- Body of a three-jaw air gripper: guides the jaws at 120° and carries the air hub and a toothed belt's wheels.
- Datum: gripper axis; heights run from the finger face toward the robot.
- Steel jaws: 49.6 mm wide, 12.5 to 40.3 mm high. Three 15° ribs a side at 21.1, 26.8 and 32.5 mm, reaching 29 mm from the arm's middle. They travel from 25.5–79 to 55.5–109 mm radius.
- Each jaw's belt driver is up to 42.5 mm wide.
- Hub: seats at 40.5 mm on a 29 mm spigot.
- Wheel axles: 88.8 mm out on the arms, 37.9 mm out between them; belt at 48 to 68 mm.
- Base plate: at 65.5 mm. Adapter: three M6 on 122 mm.
- Three M5 air connections on one flank; two of them also come out through the base plate.
- Cover: 1.5 mm sheet at 10.5 to 12 mm, 52.4 mm wide on the arms and 70.4 mm across its round middle.
- Two 4 mm round magnetic switches, in the arms beside the air connections.
- Pressure star: three seats on 88 mm, between the arms on the finger side.
- Load a jaw: 330 N radially, 200 mm beyond the finger face.
- 260 mm diameter available; 5 to 90 °C; low mass; 300 a year.

The jaws need long, accurate guides in a light body. I mill it from 7075 plate and hard anodise it, so the greased steel ribs run on a hard surface. At 300 a year a casting tool isn't worthwhile, and the guides would need milling anyway.

Each channel is 50 mm wide. Its grooves are 4 mm at the mouth and 4.2 mm deep, and run to the tip at 109.9 mm, so the ribs stay fully engaged. The finger load puts about 28 N/mm on the worst rib. It acts 1.6 mm from the root of a 3.95 mm land: 6 × 28 × 1.6 / 3.95² = 17 MPa.

A 6.5 mm floor separates jaws from belt. It seats the hub and pulley axles and holds the two air galleries. Windows in it let the drivers travel 30 mm. The M6 screws lie in grooves between the arms, where they miss the channels.

The model, in CadQuery:

```python
"""Housing."""

from math import cos, hypot, pi, radians, sin, sqrt, tan
import cadquery as cq

OUTER_D = 229.5
HEIGHT = 72.5
STROKE = 30
ARMS, FLANKS, PORT_FLANK = (90, 210, 330), (270, 30, 150), 270
TIP_HALF, ARM_HALF, FLANK_R, BEVEL_ANGLE = 33, 45, 100, 30
TIP = sqrt((OUTER_D / 2) ** 2 - TIP_HALF ** 2)
FLAT = TIP * cos(radians(60)) + TIP_HALF * sin(radians(60))
FLANK_CENTRE = (ARM_HALF + FLANK_R) / sin(radians(60))
PLATE_T, COVER_T = 7, 1.5
FACE, FLOOR, SEAM = 10.5, 40.5, HEIGHT - PLATE_T
BEVEL = ARM_HALF - TIP_HALF
CREASE = FACE + BEVEL / tan(radians(BEVEL_ANGLE))
ROOM = 47  # the belt's side of the middle floor
LEAD, DRILL_POINT, REAM_SHORT = 0.3, 140, 0.6
SEAL_LEAD, SEAL_SLOPE = 0.4, 30  # where a ring enters a bore: radial size, degrees to the axis
PITCH = {2.5: 0.45, 3: 0.5, 4: 0.7, 5: 0.8}
CLEAR = {2.5: 2.9, 3: 3.4, 4: 4.5, 6: 6.6}
HEAD_ROOM = {2.5: 5, 3: 6, 4: 8}  # ISO 4762 heads
TIGHT = 0.02
FREE = 0.4
CHANNEL_HALF, REBATE_HALF, WELL_R = 25, 26.5, 35.5
GUIDE_Z, GUIDE_PITCH, GUIDE_MOUTH, GUIDE_DEPTH, GUIDE_ANGLE = 26.8, 5.7, 4, 4.2, 15
GUIDE_LEVELS = [GUIDE_Z + k * GUIDE_PITCH for k in (-1, 0, 1)]
MOUNT_R, MOUNT_GROOVE = 61, 12
STAR_R, STAR_SEAT, STAR_BORE = 44, (14, 3), (12, 24)  # the pressure star's seats: diameter and depth from the face
STAR_LOCK_Z = 25.5
SWITCH_SIDES = ((210, 1), (330, -1))
SWITCH_Y, SWITCH_Z, SWITCH_START, SWITCH_NECK, SWITCH_ENTRY = 29, 14, 27, 3, (4, 5.5)
SWITCH_BORE = (4.2, 48)  # drilled from the tip, with a plain cable slot further in
PORT_Z, PORT_Y, PURGE_Y, SPOT_D, SPOT_FLOOR = 55, 12.5, -29.5, 15, 67
PORT_THREAD, PORT_DEPTH, PURGE_THREAD, PURGE_DEPTH = 5.2, 8.5, 6.5, 11
AIR_D, RISER, FEED = 3, (59.5, 12), (24, 3.5)  # upright passages in the wall and above the hub
GALLERY_D = 4
GALLERY_Z = 43.5
GALLERY_PAST = 0.8
GALLERY_WAY = (cq.Vector(*RISER) - cq.Vector(*FEED)).normalized()
GALLERY_LENGTH = 45.7  # from the flank to the feed hole
RING_SEAT = (6, 0.8)  # face seat of a 4 x 1 O-ring
HUB_TOP, HUB_BORE = FACE + COVER_T, 26
HUB_PILOT = (29, 2)
HUB_SCREW_R = 19
HUB_SCREW_SUNK = 3
HUB_DOWEL_R = 26
END_PLAY = 0.1
BELT_PITCH = 3
BELT_TEETH = 210
BELT_BACK = 0.6
PULLEY_TEETH, ROLLER_D = 36, 30
STRAND = PULLEY_TEETH * BELT_PITCH / (2 * pi)
BEND_R = ROLLER_D / 2 + BELT_BACK
ROLLER_R = (STRAND + BEND_R) / sin(radians(60))
STRAND_LENGTH = (BELT_TEETH * BELT_PITCH / 3 - pi * STRAND - pi * BEND_R / 3) / 2
PULLEY_X = ROLLER_R / 2 + STRAND_LENGTH
SHOULDER_D = 17
INSERT_D = 29
INSERT_T = 3.4
INSERT_SCREW_R = 11.5
ECCENTRIC, ECCENTRIC_ANGLE = 1, 60  # as drawn, a roller can still go 0.5 into the belt or 1.5 out of it
AXLE_FOOT = (7, 2)
AXLE_THREAD = 9
ROOM_HALF, ROOM_TIP, ROOM_FLANK_R, ROOM_CORNER = 34, 107.5, 98, 9
RIM_IN = (63, 21)
RIM_OUT = (86, 39.5)
RIM_DOWEL = (70, 40)
RIM_RELIEF, RIM_THREAD = 5, 14.5  # the thread begins below a plain bore, so each screw stretches over two diameters
DOWEL_SIDES = ((210, -1), (330, 1))
DOWEL = (4, 10)
SMALL_DOWEL = (3, 8)
RIM_DOWEL_SEAT = 4
DRIVER_IN, DRIVER_FOOT, DRIVER_HALF, DRIVER_OUT, DRIVER_WING, DRIVER_R = 23.5, 41, 18, 51, 24.5, 2
DRIVER_KNEE, DRIVER_NOSE, DRIVER_HOLLOW_R = 19, 17, 5  # the plate's two slants clear the roller's and the pulley's axle
WINDOW_PLAY, WINDOW_FLOOR = 1, 42


def turned(angle, x, y=0):
    """A point of the arm or flank at that angle."""
    return x * cos(radians(angle)) - y * sin(radians(angle)), x * sin(radians(angle)) + y * cos(radians(angle))


def ring_of(angles, x, y=0):
    return [turned(a, x, side * y) for a in angles for side in ((1, -1) if y else (1,))]


def facing(angle, x, y, z):
    """The place of a hole that goes in toward the centre."""
    return cq.Location(cq.Plane(
        origin=(*turned(angle, x, y), z),
        xDir=(*turned(angle, 0, 1), 0),
        normal=(*turned(angle, 1), 0),
    ))


def from_above(z, points=((0, 0),)):
    return [cq.Location(cq.Vector(x, y, z)) for x, y in points]


def from_below(z, points=((0, 0),)):
    return [cq.Location(cq.Vector(x, y, z), cq.Vector(1, 0, 0), 180) for x, y in points]


def gallery_mouth(side):
    way = cq.Vector(*turned(PORT_FLANK, GALLERY_WAY.x, side * GALLERY_WAY.y), 0)
    feed = cq.Vector(*turned(PORT_FLANK, FEED[0], side * FEED[1]), GALLERY_Z)
    return cq.Location(cq.Plane(origin=feed + way * GALLERY_LENGTH, xDir=(0, 0, 1), normal=way))


RIM_SCREWS = ring_of(FLANKS, *RIM_IN) + ring_of(ARMS, *RIM_OUT)
RIM_DOWELS = [turned(a, RIM_DOWEL[0], side * RIM_DOWEL[1]) for a, side in DOWEL_SIDES]
RISERS, FEEDS = ring_of([PORT_FLANK], *RISER), ring_of([PORT_FLANK], *FEED)
HUB_DOWEL = turned(FLANKS[1], HUB_DOWEL_R)
OFF_CENTRE = turned(ECCENTRIC_ANGLE, ECCENTRIC)
ROLLER_FEET = [turned(a, ROLLER_R + OFF_CENTRE[0], OFF_CENTRE[1]) for a in FLANKS]
INSERT_SCREWS = [turned(a, PULLEY_X + side * INSERT_SCREW_R) for a in ARMS for side in (1, -1)]


def point_of(d):
    return d / 2 / tan(radians(DRILL_POINT / 2))


def run_of(rise, slope=SEAL_SLOPE):
    """The length of a lead-in of that size and angle."""
    return rise / tan(radians(slope))


def core_depth(d, depth):
    """How deep the tap drill goes under a thread of that depth."""
    return depth + 2 * PITCH[d]


def bore(places, *steps, lead=0, slope=45, point=False, above=0):
    """A stepped hole: (diameter, depth) from the mouth down, with a lead-in, ending flat or in the drill's point."""
    r = steps[0][0] / 2
    outline, top = [(0, above), (r + lead, above)], run_of(lead, slope)
    if above and lead:
        outline.append((r + lead, 0))
    for k, (d, depth) in enumerate(steps):
        if k or lead:
            outline.append((d / 2, -top))
        outline.append((d / 2, -depth))
        top = depth
    outline.append((0, -top - point * point_of(steps[-1][0])))
    tool = cq.Workplane("XZ").polyline(outline).close().revolve(360, (0, 0, 0), (0, 1, 0)).val()
    return cq.Workplane(obj=cq.Compound.makeCompound([tool.moved(place) for place in places]))


def pilot_of(d):
    """The drill that goes before a reamer."""
    return round(d - 0.2, 1)


def reamed(places, d, depth):
    return bore(places, (d, depth), (pilot_of(d), depth + REAM_SHORT), lead=LEAD, point=True)


def star_outline(z, side, flank_r):
    """Three arms, each with these corners on both sides, and a hollow arc from arm to arm."""
    x0, y0 = side[0]
    hollow = hypot(x0, y0 + flank_r) - flank_r
    shape = cq.Workplane("XY", origin=(0, 0, z)).moveTo(*turned(ARMS[0], x0, -y0))
    for a in ARMS:
        corners = [turned(a, x, -y) for x, y in side[1:]] + [turned(a, x, y) for x, y in side[::-1]]
        for corner in corners:
            shape = shape.lineTo(*corner)
        shape = shape.threePointArc(turned(a + 60, hollow), turned(a + 120, x0, -y0))
    return shape.close()


def outline():
    centre = FLANK_CENTRE * cos(radians(60))
    knee = (FLAT - ARM_HALF * sin(radians(60))) / cos(radians(60))
    return star_outline(FACE, [(centre, ARM_HALF), (knee, ARM_HALF), (TIP, TIP_HALF)], FLANK_R)


def belt_room():
    start = (ROOM_HALF + ROOM_FLANK_R) / tan(radians(60))
    return (
        star_outline(ROOM, [(start, ROOM_HALF), (ROOM_TIP, ROOM_HALF)], ROOM_FLANK_R)
        .extrude(SEAM - ROOM)
        .edges("|Z")
        .filter(lambda e: hypot(e.Center().x, e.Center().y) > ROOM_TIP)
        .fillet(ROOM_CORNER)
    )


def well(half, tip, radius, height):
    """Three channels that meet in a round well."""
    shape = cq.Workplane("XY", origin=(0, 0, FACE)).circle(radius).extrude(height)
    channel = cq.Workplane("XY", origin=(0, 0, FACE)).box(tip, 2 * half, height, centered=(False, True, False))
    for a in ARMS:
        shape = shape.union(channel.rotate((0, 0, 0), (0, 0, 1), a))
    return shape


def driver_foot(play, travel):
    inner, outer, half = DRIVER_IN - play, DRIVER_FOOT + play + travel, DRIVER_HALF + play
    return (
        cq.Workplane("XY", origin=(0, 0, FLOOR))
        .polyline([(inner, -half), (outer, -half), (outer, half), (inner, half)])
        .close()
        .extrude(ROOM - FLOOR)
        .edges("|Z")
        .fillet(DRIVER_R + play)
    )


def driver_plate(play, travel):
    inner, foot, outer = DRIVER_IN - play, DRIVER_FOOT + play + travel, DRIVER_OUT + play + travel
    half, wing, slant = DRIVER_HALF + play, DRIVER_WING + play, DRIVER_OUT - DRIVER_FOOT
    knee, nose = DRIVER_KNEE + play * tan(radians(22.5)), DRIVER_NOSE - play * tan(radians(22.5))
    corners = [(inner, -half), (foot, -half), (foot, nose - slant), (outer, nose), (outer, wing), (inner + wing - knee, wing), (inner, knee)]
    hollow = cq.NearestToPointSelector((*corners[2], (WINDOW_FLOOR + ROOM) / 2))
    return (
        cq.Workplane("XY", origin=(0, 0, WINDOW_FLOOR))
        .polyline(corners)
        .close()
        .extrude(ROOM - WINDOW_FLOOR)
        .edges(cq.StringSyntaxSelector("|Z") - hollow)
        .fillet(DRIVER_R + play)
        .edges(hollow)
        .fillet(DRIVER_HOLLOW_R - play)
    )


def guide_half(y):
    """Half the height of a groove at that distance from the arm's middle."""
    return GUIDE_MOUTH / 2 - (y - CHANNEL_HALF) * tan(radians(GUIDE_ANGLE))


def guide_grooves():
    root, tip = CHANNEL_HALF - 1, CHANNEL_HALF + GUIDE_DEPTH
    shape = cq.Workplane("YZ")
    for z in GUIDE_LEVELS:
        for side in (1, -1):
            shape = shape.polyline([
                (side * root, z - guide_half(root)),
                (side * tip, z - guide_half(tip)),
                (side * tip, z + guide_half(tip)),
                (side * root, z + guide_half(root)),
            ]).close()
    return shape.extrude(TIP + 1)


def flank_bevel():
    """What the bevel takes off one flank: a cone between two planes."""
    plane = cq.Plane(origin=(FLANK_CENTRE, 0, 0), xDir=(*turned(-30, 1), 0), normal=(*turned(-30, 0, -1), 0))
    wedge = [(-FLANK_R - BEVEL, FACE), (1 - FLANK_R, FACE), (1 - FLANK_R, CREASE + 1 / tan(radians(BEVEL_ANGLE)))]
    hollow = cq.Workplane(plane).polyline(wedge).close().revolve(60, (0, 0, 0), (0, 1, 0))
    end = cq.Workplane(plane).polyline(wedge).close().extrude(-(TIP - FLANK_CENTRE / 2 + 1))
    return hollow.union(end).union(end.mirror("XZ"))


housing = outline().extrude(SEAM - FACE)
bevel = flank_bevel()
for a in FLANKS:
    housing = housing.cut(bevel.rotate((0, 0, 0), (0, 0, 1), a))

# Channels, guide grooves and the cover's rebate
for half, top in ((CHANNEL_HALF, FLOOR), (REBATE_HALF, HUB_TOP)):
    housing = housing.cut(well(half, TIP + 1, WELL_R, top - FACE))
grooves = guide_grooves()
for a in ARMS:
    housing = housing.cut(grooves.rotate((0, 0, 0), (0, 0, 1), a))

# Belt room, and a window with a side pocket for each driver
housing = housing.cut(belt_room())
for shape in (driver_plate, driver_foot):
    window = shape(WINDOW_PLAY, STROKE)
    for a in ARMS:
        housing = housing.cut(window.rotate((0, 0, 0), (0, 0, 1), a))

# Seats in the middle floor
floor = ROOM - FLOOR
housing = (
    housing
    .cut(bore(from_above(ROOM), (HUB_BORE + FREE, floor), lead=SEAL_LEAD, slope=SEAL_SLOPE))
    .cut(bore(from_below(FLOOR), HUB_PILOT, lead=LEAD))
    .cut(bore(from_above(ROOM, ring_of(FLANKS, HUB_SCREW_R)), (HEAD_ROOM[3], HUB_SCREW_SUNK), (CLEAR[3], floor)))
    .cut(bore(from_above(ROOM, ROLLER_FEET), AXLE_FOOT, (4, AXLE_THREAD), (4 - PITCH[4], core_depth(4, AXLE_THREAD)), lead=LEAD, point=True))
    .cut(bore(from_below(FLOOR, ring_of(ARMS, PULLEY_X)), (INSERT_D, INSERT_T), lead=LEAD))
    .cut(bore(from_below(FLOOR + INSERT_T, ring_of(ARMS, PULLEY_X)), (SHOULDER_D, floor - INSERT_T), lead=LEAD))
    .cut(bore(from_above(ROOM, INSERT_SCREWS), (2.5, floor - INSERT_T)))
    .cut(reamed(from_below(FLOOR, [HUB_DOWEL]), SMALL_DOWEL[0] - TIGHT, SMALL_DOWEL[1] / 2))
)

# Rim
housing = (
    housing
    .cut(bore(from_above(SEAM, RIM_SCREWS), (CLEAR[4], RIM_RELIEF), (4, RIM_THREAD), (4 - PITCH[4], core_depth(4, RIM_THREAD)), lead=LEAD, point=True))
    .cut(reamed(from_above(SEAM, RIM_DOWELS), DOWEL[0] - TIGHT, DOWEL[1] - RIM_DOWEL_SEAT))
)

# Mounting screws lie in a groove of each flank
mount_grooves = (
    cq.Workplane("XY", origin=(0, 0, FACE))
    .polarArray(MOUNT_R + MOUNT_GROOVE, PORT_FLANK, 360, 3)
    .slot2D(3 * MOUNT_GROOVE, MOUNT_GROOVE)
    .extrude(FLOOR - FACE)
)
star_locks = [facing(a, MOUNT_R - MOUNT_GROOVE / 2, 0, STAR_LOCK_Z) for a in FLANKS]
housing = (
    housing
    .cut(mount_grooves)
    .cut(bore(from_above(SEAM, ring_of(FLANKS, MOUNT_R)), (CLEAR[6], SEAM - FLOOR), lead=LEAD))
    .cut(bore(from_below(FLOOR, ring_of(FLANKS, MOUNT_R)), (CLEAR[6], 1), lead=LEAD))
    .cut(bore(from_below(FACE, ring_of(FLANKS, STAR_R)), STAR_SEAT, STAR_BORE, lead=LEAD))
    .cut(bore(star_locks, (4, MOUNT_R - MOUNT_GROOVE / 2 - STAR_R), lead=END_PLAY, above=1))
)

# Switch slots
for a, side in SWITCH_SIDES:
    slot = (
        cq.Workplane("YZ", origin=(SWITCH_START, side * SWITCH_Y, FACE))
        .slot2D(2 * (SWITCH_Z - FACE) + SWITCH_NECK, SWITCH_NECK, 90)
        .extrude(TIP)
        .rotate((0, 0, 0), (0, 0, 1), a)
    )
    housing = (
        housing
        .cut(slot)
        .cut(bore(from_below(FACE, [turned(a, SWITCH_START, side * SWITCH_Y)]), SWITCH_ENTRY))
        .cut(bore([facing(a, TIP, side * SWITCH_Y, SWITCH_Z)], SWITCH_BORE, point=True, above=1))
    )

# Air: port, riser, gallery in the floor, feed hole above the hub
for y, thread, depth in ((PORT_Y, PORT_THREAD, PORT_DEPTH), (-PORT_Y, PORT_THREAD, PORT_DEPTH), (PURGE_Y, PURGE_THREAD, PURGE_DEPTH)):
    housing = (
        housing
        .cut(bore([facing(PORT_FLANK, FLAT, y, PORT_Z)], (SPOT_D, FLAT - SPOT_FLOOR)))
        .cut(bore([facing(PORT_FLANK, SPOT_FLOOR, y, PORT_Z)], (5, thread), (5 - PITCH[5], depth), lead=LEAD, point=True))
    )
housing = (
    housing
    .cut(bore(from_above(SEAM, RISERS), RING_SEAT, (AIR_D, SEAM - GALLERY_Z), point=True))
    .cut(bore([gallery_mouth(1), gallery_mouth(-1)], (GALLERY_D, GALLERY_LENGTH + GALLERY_PAST), point=True, above=1))
    .cut(bore(from_below(FLOOR, FEEDS), (AIR_D, GALLERY_Z - FLOOR), point=True))
)

result = housing
```
